On each guide pillar of a press tool a ball cage is pushed upward by a spring. Something at the pillar's top must keep it from leaving when the tool opens.

- Pillar: 63 mm diameter, flat top with an M10 thread, 20 mm deep, on its axis.
- Cage: 63 mm bore, 70 mm outside. Its end comes level with the pillar's top, pushed by about 37 N.
- A guide bush with a 71 mm bore comes down over the pillar at every stroke, 30 times a minute, and must pass freely.
- The press slide comes down to 20 mm above the pillar's top.
- Oil and grease are present.
- 24 are needed a year.

The part must be wider than the pillar to catch the cage, yet pass a 71 mm bore. A disc of 69 mm leaves 1 mm all round. After its 1 mm chamfer, the lower face is 67 mm across and covers a 2 mm wide ring of the cage's end, enough for 37 N.

That 1 mm has to be the same all round, and an M10 screw in an 11 mm hole could let the disc shift by 0.5 mm. I use a countersunk screw, whose cone centres the disc. The countersink is 22.4 mm wide and 5.7 mm deep, so a 10 mm disc keeps 4.3 mm of straight hole below it. The head sits flush, and 10 mm stays free under the slide.

It is turned from C45 and blackened. The chamfer at the upper edge leads the descending bush past.

The part in CadQuery (millimetres):

```python
"""Cage retainer."""

import cadquery as cq

RETAINER_D = 69
RETAINER_H = 10
SINK_D = 22.4  # ISO 10642 M10


def turned(*profile):
    """A piece revolved about z from the corners (diameter, z) of its section."""
    return (
        cq.Workplane("XZ")
        .polyline([(d / 2, z) for d, z in profile])
        .close()
        .revolve(360, (0, 0), (0, 1))
    )


def barrel(d, z0, z1, edge=1):
    """The corners of one diameter, chamfered at both ends."""
    return [(d - 2 * edge, z0), (d, z0 + edge), (d, z1 - edge), (d - 2 * edge, z1)]


hole = 11  # M10 clear

result = turned((hole, 0), *barrel(RETAINER_D, 0, RETAINER_H), (SINK_D, RETAINER_H), (hole, RETAINER_H - (SINK_D - hole) / 2))
```
